- Job: the fixed half of a drone arm's folding hinge.
- Datum: hinge centre; x outward along the arm, y toward the side to which it folds, z along the hinge axis.
- A fixed 60 mm tube enters from x -185 and ends at x -101. Epoxy bonds it, and two 4.8 mm blind rivets at x -173, one from each side along y, fix its angle.
- The arm's root is a 68 mm barrel, which grows to 71.7 mm high round the hinge. It turns on two 14 mm pins in flanged bushes, 16 mm outside, flanges 1 mm.
- It folds 135 degrees toward +y and must stop there. Open, it rests at x 47 to 77.
- A gate and a lever, each 16 mm thick, pivot at x 63, y -9, z ±51 on 8 mm shoulder screws, 20 mm long, M6. They clamp the arm with 1.5 kN.
- Lift: 1,046 N at x 820.
- Cables pass through the middle.
- Outdoors, chemicals.
- 1,200 a year.

Lift makes 858 N·m at the pins. The bushes sit about 85 mm apart, so each takes 10.1 kN, which is 57 MPa on the 16 x 11 mm seat in the cheek. 6061-T6 carries that.

The piece is turned from hollow bar, which gives the tube seat, the 56 mm cable passage and the arm's saddle on one axis. Then it is milled. Two cheeks, 13 mm thick, and a back wall form a channel open toward +y, so the arm swings out freely. The channel's inner end is at x -84, where the barrel's flank meets it at 135 degrees, so no separate stop is needed.

Beyond the pins, a half-round saddle of 68.04 mm locates the open arm and leaves the other half to the gate. Slots of 16.2 mm guide gate and lever. Pockets 9 mm deep in the cheeks and a 2.5 mm recess in the back save weight.

The part in build123d (millimetres):

```python
"""Hinge fork."""

import math
from build123d import *

TURN = {"+Z": Rot(0, 0, 0), "-Z": Rot(180, 0, 0), "+X": Rot(0, 90, 0), "-X": Rot(0, -90, 0), "+Y": Rot(-90, 0, 0), "-Y": Rot(90, 0, 0)}
PITCH = {3: 0.5, 4: 0.7, 5: 0.8, 6: 1, 8: 1.25, 10: 1.5, 12: 1.25, 24: 1.5}  # M12 and M24 are fine
SIDES = (1, -1)
HERE, FLIP = Location(), TURN["-Z"]
CUT, KEEP = Mode.SUBTRACT, Mode.INTERSECT


def sin(degrees):
    return math.sin(math.radians(degrees))


def cos(degrees):
    return math.cos(math.radians(degrees))


def seat(x, y, z, facing="+Z"):
    """A place on a face; its z points out of the material."""
    return Pos(x, y, z) * TURN[facing]


def corners(u, v):
    return [(u, v), (-u, v), (-u, -v), (u, -v)]


def each(frames, places):
    """Every place in every frame."""
    return [frame * place for frame in frames for place in places]


def lifted(seats, by):
    return each(seats, [Pos(0, 0, by)])


FRONT_FOLD = 135
TUBE_D = 60
TUBE_WALL = 2
TUBE_SEAT = 60.4
RIVET_HOLE = 4.9
RIVET_SPOT = 10
RIVET_BULB = 7
RIVET_SEAT = 33.5
RIVET_GRIP = RIVET_SEAT - math.sqrt((TUBE_D / 2 - TUBE_WALL) ** 2 - (RIVET_BULB / 2) ** 2)


def rivet_seats(x, reach=RIVET_SEAT):
    return [seat(x, reach, 0, "+Y"), seat(x, -reach, 0, "-Y")]


FORK_START, FORK_END, FORK_SEAT, FORK_HALF, FORK_GAP, FORK_BACK, FORK_SIDE, FORK_BORE = -185, 77, -101, 50, 37, -42, 36, 56
SLEEVE_D = 68
FORK_STOP, FORK_MOUTH = -(SLEEVE_D / 2 - FORK_SIDE * cos(FRONT_FOLD)) / sin(FRONT_FOLD), 47
FORK_RIVET_X = -173
CHEEK_POCKET = 9
BACK_RECESS = 2.5
FORK_BLANK = [(31, FORK_START), (34, FORK_START), (35, FORK_START + 1), (35, -159), (56, -83), (56, 37), (63, 44), (63, FORK_END - 2), (61, FORK_END), (SLEEVE_D / 2 + 1, FORK_END), (SLEEVE_D / 2 + 0.02, FORK_END - 1), (SLEEVE_D / 2 + 0.02, FORK_MOUTH - 4),
              (FORK_BORE / 2, FORK_MOUTH - 4), (FORK_BORE / 2, FORK_SEAT), (TUBE_SEAT / 2, FORK_SEAT), (TUBE_SEAT / 2, FORK_START + 1)]
BUSH_D = 16
LATCH_X = 63
LATCH_Y = -9
LATCH_Z = 51
SLOT_W = 16.2
SLOT_FLOOR = 41
LATCH_PIN = 8
LATCH_PIN_L = 20
LATCH_HEAD_D = 13.5
LATCH_HEAD_X = LATCH_X - SLOT_W / 2 + LATCH_PIN_L


def outline(points):
    """A flat face through corners (u, v), or (u, v, radius) where they are rounded."""
    with BuildSketch() as sketch:
        Polygon(*(p[:2] for p in points), align=None)
        for u, v, radius in (p for p in points if len(p) == 3):
            fillet(sketch.vertices().sort_by_distance((u, v, 0))[0], radius)
    return sketch.sketch


def oblong(width, height, radius=0, u=0, v=0):
    return [(u + a, v + b, radius) if radius else (u + a, v + b) for a, b in corners(width / 2, height / 2)]


def slab(plane, points, start, end, mode=Mode.ADD, draft=0):
    """An outline on a plane, extruded from start to end along the plane's normal."""
    face = outline(points).face()
    face = face if (face.normal_at().Z > 0) == (end > start) else -face
    extrude(plane.offset(start) * face, amount=abs(end - start), taper=draft, mode=mode)


def spun(profile, at=HERE, mode=Mode.ADD):
    """A profile of (radius, z), revolved about the z axis of a place."""
    revolve(at * Plane.XZ.location * outline(profile), Axis(at.position, Plane(at).z_dir), mode=mode)


def peg(places, d, z0, z1, mode=Mode.ADD):
    with Locations(*lifted(places, (z0 + z1) / 2)):
        Cylinder(d / 2, abs(z1 - z0), mode=mode)


def block(places, size, z0=0, mode=Mode.ADD):
    with Locations(*lifted(places, z0 + size[2] / 2)):
        Box(*size, mode=mode)


def drill(seats, d, depth):
    peg(seats, d, -depth, 0, CUT)


def tap(seats, m, depth):
    """A blind thread, with its core hole three pitches deeper."""
    drill(seats, m, depth)
    drill(seats, m - PITCH[m], depth + 3 * PITCH[m])


def rivet_holes(seats):
    """Spot-faced holes for blind rivets."""
    peg(seats, RIVET_SPOT, 0, 12, CUT)
    drill(seats, RIVET_HOLE, RIVET_GRIP)


SIDE_VIEW = Plane.XZ
ALONG_X = TURN["+X"]

with BuildPart() as fork:
    spun(FORK_BLANK, ALONG_X)
    slab(Plane.XY, [(FORK_START, FORK_BACK), (FORK_END, FORK_BACK), (FORK_END, 0), (44, 0, 8), (6, 26, 30), (-83, FORK_SIDE), (FORK_START, FORK_SIDE)], -70, 70, KEEP)
    for flip in (HERE, FLIP):
        block([flip * Pos(-35, 0, FORK_HALF)], (2 * 70, 120, 20), mode=CUT)
        slab(Plane(flip), oblong(58, 36, 8.5, -49), FORK_HALF - CHEEK_POCKET, FORK_HALF, CUT)
        block([flip * Pos(LATCH_X, 0, SLOT_FLOOR)], (SLOT_W, 120, 30), mode=CUT)
    slab(SIDE_VIEW, [(FORK_STOP, -FORK_GAP, 8.5), (FORK_MOUTH, -FORK_GAP, 8.5), (FORK_MOUTH, FORK_GAP, 8.5), (FORK_STOP, FORK_GAP, 8.5)], -60, SLEEVE_D / 2 + 1, CUT)
    drill([seat(0, 0, FORK_HALF)], BUSH_D, 2 * FORK_HALF)
    slab(SIDE_VIEW, oblong(106, 52, 8.5, -23), -FORK_BACK - BACK_RECESS, -FORK_BACK, CUT)
    rivet_holes(rivet_seats(FORK_RIVET_X))
    pivots = [seat(LATCH_HEAD_X, LATCH_Y, s * LATCH_Z, "+X") for s in SIDES]
    peg(pivots, LATCH_HEAD_D, 0, FORK_END - LATCH_HEAD_X, CUT)
    drill(pivots, LATCH_PIN + 0.1, LATCH_HEAD_X - LATCH_X)
    tap(lifted(pivots, -LATCH_PIN_L), 6, 13)

result = fork.part
```
